A walking robot's torso electronics go on one carrier. The datum is the torso's middle, on the front faces of two posts, level with their lower screws. The posts have M3 threads 101.2 mm to either side, at heights 0 and 80. Centres, as sideways and up, are: processor board 108 x 76 mm at (40, 59), pulse board 184 x 58 at (0, -65), power board 144 x 34 at (0, 0), display with holes on 113 x 31 at (0, 138), modem with screws 50 apart at (-57, 64). Boards have holes 4 mm in from their corners; the pulse board also at (-12, 22) and (8, -22) from its middle, the power board at (-33, 0). A D-sub 7W2 inlet, screws 33.3 mm apart, faces down at (-10, -107), 17 mm ahead. The cover's floor, 6 mm below it, needs two fixings. Servo leads pass through. One is needed.

Everything but the inlet faces forward, so one flat sheet with one bend will do. I use 1.5 mm 5052-H32, which bends without cracking at an inside radius equal to its thickness. The outline and openings are cut by laser, the shelf is bent on the brake, and the standoffs' holes are drilled to size for pressing.

The sheet is 208.4 mm wide where it meets the posts, and four M3 screws make it a brace between them. Above the boards it narrows to a tongue for the display. At the bottom a shelf 70 mm wide and 30 mm deep turns forward, with a 27.6 x 10.6 mm cut-out for the inlet. Two standoffs, 29 mm to either side of the inlet, reach down to hold the cover's floor.

The three boards stand on pressed-in standoffs in 4.2 mm holes, so they need no nuts behind. Eleven openings between the fixings save weight and let the leads through.

CAD program (FreeCAD, mm):

```python
"""Board panel. Carries the electronics and braces the front posts; its shelf takes the supply inlet. The origin is in the plane of its back and in the torso's middle, but at ground level, 782 below the brief's datum; z is up and -y is ahead."""

import math

import FreeCAD as App
import Part
from FreeCAD import Vector

M3_CLEAR = 3.4
SHEET = 1.5
COVER = 0.8  # clear sheet of the torso's cover
TORSO_W = 210
TORSO_BOTTOM = 668
POST, POST_Y = 6, 31
POST_X = TORSO_W / 2 - COVER - POST / 2
PANEL_SCREW_Z = (782, 862)
PANEL_Y = -POST_Y - POST / 2  # its back
SHELF_W, SHELF_D, SHELF_SCREW = 70, 30, 29  # it carries the inlet and the belly cover's floor
PANEL_BOTTOM, PANEL_SHOULDER, PANEL_TOP = 685, 882, 942
PANEL_WINDOWS = [(-83, -18, 695, 762), (18, 83, 695, 762), (-61, -40, 770, 794), (-26, 61, 770, 799), (-92, -76, 770, 794), (75, 92, 770, 799),
                 (-92, -18, 803, 840), (-92, -18, 852, 874), (-2, 94, 813, 869), (-50, 50, 884, 935), (-11, 11, 701, 732)]  # from x, to x, from z, to z
INLET_X = -10
INLET_Y = -51
INLET_PITCH = 33.3
BOARD_HOLE, BOARD_EDGE = 3.2, 4
STANDOFF_L, STANDOFF_D = 6, 4.2
PANEL_SHELF = TORSO_BOTTOM + COVER + STANDOFF_L - SHEET
BOARDS = {"Processor board": (40, 841, 108, 76), "Pulse board": (0, 717, 184, 58), "Power board": (0, 782, 144, 34)}  # middle x and z, width, height
MIDDLE_HOLES = {"Pulse board": [(-12, 22), (8, -22)], "Power board": [(-33, 0)]}  # beside the terminals
DISPLAY, DISPLAY_PITCH, DISPLAY_HOLE = (0, 920, 118, 36), (113, 31), 2.5  # the standard 24 x 2 character module, on M2 screws
MODEM = (-57, 846, 74, 54)
MODEM_PITCH = 50
Y = Vector(0, 1, 0)
Z = Vector(0, 0, 1)


def outline(corners):
    """A polygon through corners (u, v) or (u, v, radius)."""
    points = [Vector(c[0], c[1], 0) for c in corners]
    starts, ends, arcs = [], [], []
    for i, corner in enumerate(corners):
        p = points[i]
        if len(corner) == 2:
            starts.append(p)
            ends.append(p)
            arcs.append(None)
            continue
        radius = corner[2]
        back = (points[i - 1] - p).normalize()
        ahead = (points[(i + 1) % len(points)] - p).normalize()
        angle = back.getAngle(ahead) / 2
        start = p + back * (radius / math.tan(angle))
        end = p + ahead * (radius / math.tan(angle))
        middle = p + (back + ahead).normalize() * (radius / math.sin(angle) - radius)
        starts.append(start)
        ends.append(end)
        arcs.append(Part.Arc(start, middle, end).toShape())
    edges = []
    for i, arc in enumerate(arcs):
        edges.append(Part.makeLine(ends[i - 1], starts[i]))
        if arc:
            edges.append(arc)
    return Part.Face(Part.Wire(edges))


def rounded_rectangle(u0, u1, v0, v1, radius):
    return outline([(u0, v0, radius), (u1, v0, radius), (u1, v1, radius), (u0, v1, radius)])


def symmetric(half):
    """The corners of an outline, from those of its half on the +u side."""
    return half + [(-c[0], *c[1:]) for c in reversed(half)]


def bore(at, along, d, depth):
    """A cylinder to cut a hole with."""
    return Part.makeCylinder(d / 2, depth, Vector(*at), along)


def flange(start, end, up, t, radius, height):
    """A square bend and its flange along an edge of a sheet. start, end: on the outer face, with the sheet to their left as seen from up."""
    start, end = Vector(*start), Vector(*end)
    out = (end - start).normalize().cross(up)
    outer = radius + t
    k = math.sqrt(0.5)

    def at(u, v):
        return start + out * u + up * v

    section = Part.Wire([
        Part.Arc(at(0, 0), at(outer * k, outer - outer * k), at(outer, outer)).toShape(),
        Part.makeLine(at(outer, outer), at(outer, height)),
        Part.makeLine(at(outer, height), at(radius, height)),
        Part.makeLine(at(radius, height), at(radius, outer)),
        Part.Arc(at(radius, outer), at(radius * k, outer - radius * k), at(0, t)).toShape(),
        Part.makeLine(at(0, t), at(0, 0)),
    ])
    return Part.Face(section).extrude(end - start)


def display_holes():
    return [(i * DISPLAY_PITCH[0] / 2, j * DISPLAY_PITCH[1] / 2) for i in (-1, 1) for j in (-1, 1)]


def corner_holes(width, height):
    return [(i * (width / 2 - BOARD_EDGE), j * (height / 2 - BOARD_EDGE)) for i in (-1, 1) for j in (-1, 1)]


def board_holes(name):
    return corner_holes(*BOARDS[name][2:]) + MIDDLE_HOLES.get(name, [])


def panel_standoffs():
    return [(x + u, z + v) for name, (x, z, _, _) in BOARDS.items() for u, v in board_holes(name)]


def display_screws():
    return [(DISPLAY[0] + u, DISPLAY[1] + v) for u, v in display_holes()]


def shelf_screws():
    return [(INLET_X + k * SHELF_SCREW, INLET_Y) for k in (-1, 1)]


def modem_screws():
    return [(MODEM[0] + k * MODEM_PITCH / 2, MODEM[1]) for k in (-1, 1)]


half, tongue, bend, waist = POST_X + POST / 2, DISPLAY[2] / 2 + 3, PANEL_SHELF + 2 * SHEET, PANEL_SCREW_Z[0] - 8
left, right = INLET_X - SHELF_W / 2, INLET_X + SHELF_W / 2

# the panel is drawn flat, then stood up
part = outline([(left, PANEL_BOTTOM, 3), (left, bend), (right, bend), (right, PANEL_BOTTOM, 3),
                *symmetric([(half - 9, PANEL_BOTTOM, 4), (half - 9, waist - 9, 3), (half, waist, 3), (half, PANEL_SHOULDER, 4),
                            (tongue, PANEL_SHOULDER, 4), (tongue, PANEL_TOP, 4)])]).extrude(Z * SHEET)
part = part.cut([rounded_rectangle(*window, 4).extrude(Z * SHEET) for window in PANEL_WINDOWS])
part.rotate(Vector(0, 0, 0), Vector(1, 0, 0), 90)
part = part.fuse(flange((left, 0, bend), (right, 0, bend), -Y, SHEET, SHEET, SHELF_D)).removeSplitter()

holes = []
for spots, d in ((panel_standoffs(), STANDOFF_D), (display_screws(), DISPLAY_HOLE)):
    for x, z in spots:
        holes.append(bore((x, 0, z), -Y, d, SHEET))
for x, z in modem_screws() + [(k * POST_X, z) for k in (-1, 1) for z in PANEL_SCREW_Z]:
    holes.append(bore((x, 0, z), -Y, M3_CLEAR, SHEET))

inlet = rounded_rectangle(-27.6 / 2, 27.6 / 2, -10.6 / 2, 10.6 / 2, 3).extrude(Z * SHEET)
inlet.translate(Vector(INLET_X, INLET_Y - PANEL_Y, PANEL_SHELF))
holes.append(inlet)
for k in (-1, 1):
    holes.append(bore((INLET_X + k * INLET_PITCH / 2, INLET_Y - PANEL_Y, PANEL_SHELF), Z, BOARD_HOLE, SHEET))
for x, y in shelf_screws():
    holes.append(bore((x, y - PANEL_Y, PANEL_SHELF), Z, STANDOFF_D, SHEET))

result = part.cut(holes)
Part.show(result)
```
